- Floor of a camera head's turning body. (x, y) from the pan axis, heights from the tripod's face.
- Bearings: 32 × 7 from height 11, its retainer on four M2.5 (28.4 square); 26 × 5 up to 31, over a 1.4 mm wave washer. A 22 mm spacer turns between.
- Worm carrier: rests at 25.5; 5 mm shoulder screws, 10 long, at (±11.5, 23). An M4 plunger at height 18.5 presses the left one. The worm's 21 mm belt pulley, at x 20.5 to 30, reaches down to 25.5 too.
- Motor behind it: down to 24.1; plate on 24, M3 at (10, 47/61).
- On top, at 31: tilt housing, M4 at (±19.3, −66/−55.5), 4 mm dowels (±9, −50.5); plate, M3 at (11.5, −42/−27.5).
- M3 posts: (−28.3, −65.5), (27, −9), (20, 64.9), (−30.7, 63.5); cradle (−31.3, 34.6), (26, −0.3); cover (−26, −42), (25, −42), (−30.7, 53), (25.5, 54).
- Circuit board: edge x −36, M3 at y −54/21.5/46, height 26.
- Bending: 8.8 N m. 1,500 yearly.

Everything in the body is located from this piece, so it should be one stiff block with its bores cut true. Aluminium 6061 is milled from two sides and drilled from two more. 1,500 a year doesn't pay for a casting die.

The plate is 10 mm thick, from 21 to 31. A hub of 24 mm radius reaches down to 11 for the large bearing. The bearings' centres are then 14 mm apart, and 8.8 N m puts 630 N on each.

The pan drive needs depth, so a well drops to 25.5 under the worm carrier, and to 24 under the pulley and the motor, where 3 mm of floor remains. A 16 mm radius boss stays standing in the well and leaves 3 mm of wall round the small bearing.

A pad under the carrier reaches down to 15.5. It gives the shoulder screw a guide almost 10 mm long. The tail's hole is 6 mm for a 5 mm shoulder, so the carrier can swing.

CAD program (build123d, mm):

```python
"""Deck."""

import math
from build123d import *

TILT_Z = 55  # pan stands on the origin; tilt runs along y and crosses it
MODULE = 0.7
TEETH = 60
WORM_D = 10
WHEEL_R = MODULE * TEETH / 2
CENTRES = WHEEL_R + WORM_D / 2
WHEEL_FACE = 6
WHEEL_BOSS = (19.9, 2)
WHEEL_HUB = (23, 4)
BIG = (20, 23.8, 32, 7)
SMALL = (17, 19.9, 26, 5)
BEARING_FIT, WAVE = 0.02, (21.4, 25.6, 0.3, 1.4)  # on the main bearings' bores; the wave washer that preloads each pair with 40 N: bore, outside, sheet, height
SPACER_L = 8
TILT_SPACER_L = 5.5
LIP_D = 29
SMALL_LIP_D = 22.6
WHEEL_L = WHEEL_BOSS[1] + WHEEL_FACE + WHEEL_HUB[1]
PAN_STACK, TILT_STACK = (BIG[3] + spacer + SMALL[3] + WHEEL_L for spacer in (SPACER_L, TILT_SPACER_L))  # shoulder to cap
RETAINER_HOLES = 28.4
CARRIER_DROP = 10.5
CHEEK_OUT = 20.5
CARRIER_HOLES = [(11.5, -3), (-11.5, -3)]
TAIL_HOLE_D = 6
STUD = dict(d=5, thread=(4, 4.5), head=(9, 1.5))
PAN_STUD_L = 10
STUD_PLAY = 0.03
STUD_SEAT_D = 10
MESH_PLUNGER = (4, 9)
MESH_PLUNGER_UP = 3
BELT_PITCH = 2
MOTOR_TEETH = 16
WORM_TEETH = 30
PLATE_T = 6
PAN_SHOULDER_Z = 11
DECK_Z, DECK_LOW, DECK_TOP, DECK_HUB_R = 21, 24, 31, 24
PAN_WHEEL_Z = PAN_SHOULDER_Z + PAN_STACK - WHEEL_HUB[1] - WHEEL_FACE / 2
PAN_SEAT_Z = PAN_WHEEL_Z - CARRIER_DROP
DECK_PAD_Z = PAN_SEAT_Z - PAN_STUD_L + STUD_PLAY
PAN_MOTOR = dict(side=35, length=34, pitch=26, corner=4, shaft=22, face=7, y=54.1, belt=52, screws=3)  # NEMA 14; the deck would hide a fourth screw from the key
DECK_REAR_X = -36  # the main board lies against this edge
DECK = [(-29, -71, 3), (26, -71, 3), (31, -66, 3), (31, 69, 11), (DECK_REAR_X, 69, 5), (DECK_REAR_X, -65, 3)]
DECK_WELL = [(-27.5, 10, 3.5), (40, 10), (40, 48), (14.5, 48, 3.5), (14.5, 75), (-27.5, 75)]  # room for the pan drive
DECK_SUMP = [(CHEEK_OUT, 10, 3.5), *DECK_WELL[1:], (-27.5, 36, 3.5), (CHEEK_OUT, 36, 2)]  # deeper for the pulley and the motor
DECK_PAD = [(DECK_HUB_R, 0), (DECK_HUB_R, 22, 8), (16, 33, 3), (-16, 33, 3), (-DECK_HUB_R, 22, 8), (-DECK_HUB_R, 0)]  # under the carrier
DECK_BOSS_R = 16
COVER_SCREWS = [(-26, -42), (25, -42), (-30.7, 53), (25.5, 54)]
POSTS = [(-28.3, -65.5), (27, -9), (20, 64.9), (-30.7, 63.5)]
PAN_PLATE_SCREWS = (47, 61)
TILT_SHOULDER_Y = -79.5
TILT_WHEEL_Y = TILT_SHOULDER_Y + BIG[3] + WHEEL_HUB[1] + WHEEL_FACE / 2
HOUSING_SCREWS = [(x, y) for x in (-19.3, 19.3) for y in (-66, -55.5)]
HOUSING_DOWELS = [(-9, -50.5), (9, -50.5)]
TILT_MOTOR = dict(side=42.3, length=40, pitch=31, corner=4.5, shaft=24, face=8.5, y=-25.65, belt=65, screws=4)  # NEMA 17
TILT_PLATE_SCREWS = (-42, -27.5)
SHELF_POSTS = [(-31.3, 34.6), (26, -0.3)]
BOARD_SCREWS, BOARD_THREAD = [(-54, 26), (21.5, 26), (46, 26)], 5.2  # into the deck's edge
PITCH = {2: 0.4, 2.5: 0.45, 3: 0.5, 4: 0.7, 5: 0.8}
TIGHT, SLIP = -0.02, 0.02  # on the holes of dowels
CLEAR = {2: 2.4, 2.5: 2.9, 3: 3.4, 4: 4.5}
CAP_HEAD = {2: (3.8, 2, 1.5), 3: (5.5, 3, 2.5), 4: (7, 4, 3)}  # across, high, key
SUNK_HEAD = {2.5: (5.6, 1.55, 1.5), 3: (6.72, 1.86, 2), 4: (8.96, 2.48, 2.5)}
UP = (Align.CENTER, Align.CENTER, Align.MIN)
DOWN = (Align.CENTER, Align.CENTER, Align.MAX)
X, Y, Z = Vector(1, 0, 0), Vector(0, 1, 0), Vector(0, 0, 1)
CUT = Mode.SUBTRACT


def polar(radius, degrees):
    return radius * math.cos(math.radians(degrees)), radius * math.sin(math.radians(degrees))


def facing(point, way, across=None):
    """A place at point whose z points along way."""
    return Location(Plane(origin=point, z_dir=way, x_dir=across))


def outline(corners, plane=Plane.XY):
    """A face through corners (u, v) or (u, v, corner radius)."""
    with BuildSketch(plane, mode=Mode.PRIVATE) as sketch:
        with BuildLine():
            Polyline([c[:2] for c in corners], close=True)
        make_face()
        for c in corners:
            if len(c) > 2 and c[2]:
                fillet(sketch.vertices().sort_by_distance((c[0], c[1], 0))[0], c[2])
    return sketch.sketch.face()


def prism(corners, plane, start, end):
    """The outline, drawn on plane, from start to end along the plane's normal."""
    return Solid.extrude(outline(corners, plane.offset(start)), plane.z_dir * (end - start))


def bore(d, depth):
    Cylinder(d / 2, depth, align=DOWN, mode=CUT)


def tapped(d, depth):
    """A blind thread, drilled three pitches deeper."""
    bore(d, depth)
    bore(d - PITCH[d], depth + 3 * PITCH[d])


def countersunk(d, depth, hole=None):
    bore(hole or CLEAR[d], depth)
    Cone(d / 2, SUNK_HEAD[d][0] / 2, SUNK_HEAD[d][1], align=DOWN, mode=CUT)


def counterbored(d, depth, sunk):
    bore(CLEAR[d], depth)
    bore(CAP_HEAD[d][0] + (0.3 if d == 2 else 0.5), sunk)


def seat(d, depth, lead=0.3):
    """A reamed or bored hole with its lead-in."""
    bore(d, depth)
    Cone(d / 2, d / 2 + lead, lead, align=DOWN, mode=CUT)


def dowel_hole(d, fit, depth):
    """Blind and reamed; a pressed dowel stops where the reamer did."""
    seat(d + fit, depth)
    bore(d - 0.2, depth + 0.7)


def square(pitch):
    return [(i * pitch / 2, j * pitch / 2) for i, j in ((1, 1), (-1, 1), (-1, -1), (1, -1))]


RETAINER_THREAD, LIP_L, SMALL_SEAT_L = 5.5, 1.5, SMALL[3] + WAVE[3]


def bearing_bores(length, lip):
    """From the large bearing's face: its seat, a lip, the way through for the spacer, and the retainer's threads."""
    seat(BIG[2] + BEARING_FIT, BIG[3])
    bore(LIP_D, BIG[3] + lip)
    bore(SMALL_LIP_D, length)
    with Locations(square(RETAINER_HOLES)):
        tapped(2.5, RETAINER_THREAD)


DECK_SUNK, DECK_DOWEL = 4.5, (4, 10)
PAN_STUDS = [(x, CENTRES + y) for x, y in CARRIER_HOLES]
STUD_HOLES = (STUD["d"] + SLIP, TAIL_HOLE_D)
PAN_PLUNGER = (PAN_STUDS[1][0], DECK_PAD[2][1], PAN_SEAT_Z - PAN_STUD_L + MESH_PLUNGER_UP)  # where the plunger's thread begins
PAN_PLATE_HOLES = [(PAN_MOTOR["face"] + PLATE_T / 2, y) for y in PAN_PLATE_SCREWS]
TILT_PLATE_HOLES = [(TILT_MOTOR["face"] + PLATE_T / 2, y) for y in TILT_PLATE_SCREWS]
PULLEY_R = [n * BELT_PITCH / (2 * math.pi) for n in (WORM_TEETH, MOTOR_TEETH)]


def belt_centres(teeth):
    """Distance between the pulleys for a belt of so many teeth."""
    free = (teeth * BELT_PITCH - math.pi * sum(PULLEY_R)) / 4
    return free + math.sqrt(free**2 - (PULLEY_R[0] - PULLEY_R[1]) ** 2 / 2)


PAN_WORM_YZ, TILT_WORM_YZ = (CENTRES, PAN_WHEEL_Z), (TILT_WHEEL_Y, TILT_Z + CENTRES)
for motor, (worm_y, worm_z), side in ((PAN_MOTOR, PAN_WORM_YZ, 1), (TILT_MOTOR, TILT_WORM_YZ, -1)):
    motor["centres"] = belt_centres(motor["belt"])
    motor["angle"] = side * math.degrees(math.acos((motor["y"] - worm_y) / motor["centres"]))
    motor["z"] = worm_z + polar(motor["centres"], motor["angle"])[1]
    motor["wrap"] = math.degrees(math.asin((PULLEY_R[0] - PULLEY_R[1]) / motor["centres"]))

high = DECK_TOP - DECK_Z
below = lambda points: [facing((x, y, DECK_Z), -Z) for x, y in points]
with BuildPart() as deck:
    add(prism(DECK, Plane.XY, DECK_Z, DECK_TOP))
    with BuildSketch(Plane.XY.offset(PAN_SEAT_Z)) as well:
        add(outline(DECK_WELL))
        Circle(DECK_BOSS_R, mode=CUT)
        fillet(well.vertices().filter_by(lambda v: abs(math.hypot(v.X, v.Y) - DECK_BOSS_R) < 0.01), 3.5)
    extrude(amount=high, mode=CUT)
    add(prism(DECK_SUMP, Plane.XY, DECK_LOW, PAN_SEAT_Z), mode=CUT)
    with Locations((0, 0, PAN_SHOULDER_Z)):
        Cylinder(DECK_HUB_R, DECK_Z - PAN_SHOULDER_Z, align=UP)
    add(prism(DECK_PAD, Plane.XY, DECK_PAD_Z, DECK_Z))
    with Locations(facing((0, 0, PAN_SHOULDER_Z), -Z)):
        bearing_bores(DECK_TOP - PAN_SHOULDER_Z, LIP_L)
    with Locations((0, 0, DECK_TOP)):
        seat(SMALL[2] + BEARING_FIT, SMALL_SEAT_L)
    for (x, y), d in zip(PAN_STUDS, STUD_HOLES):  # the worm carrier's pivot and tail
        with Locations(facing((x, y, PAN_SHOULDER_Z), -Z)):
            bore(STUD_SEAT_D, DECK_PAD_Z - PAN_SHOULDER_Z)
        with Locations(facing((x, y, DECK_PAD_Z), -Z)):
            seat(d, PAN_STUD_L)
    with Locations(facing(PAN_PLUNGER, Y)):
        bore(MESH_PLUNGER[0], PAN_PLUNGER[1] - PAN_STUDS[1][1])
    with Locations([facing((DECK_REAR_X, y, z), -X) for y, z in BOARD_SCREWS]):
        tapped(3, BOARD_THREAD)
    with Locations(below(HOUSING_SCREWS)):
        counterbored(4, high, DECK_SUNK)
    with Locations(below(POSTS + TILT_PLATE_HOLES)):
        countersunk(3, high)
    with Locations(below(PAN_PLATE_HOLES)):
        countersunk(3, DECK_LOW - DECK_Z)
    with Locations(below(COVER_SCREWS + SHELF_POSTS)):
        bore(3, high)
    with Locations([(x, y, DECK_TOP) for x, y in HOUSING_DOWELS]):
        dowel_hole(DECK_DOWEL[0], TIGHT, DECK_DOWEL[1] / 2)

result = deck.part
```
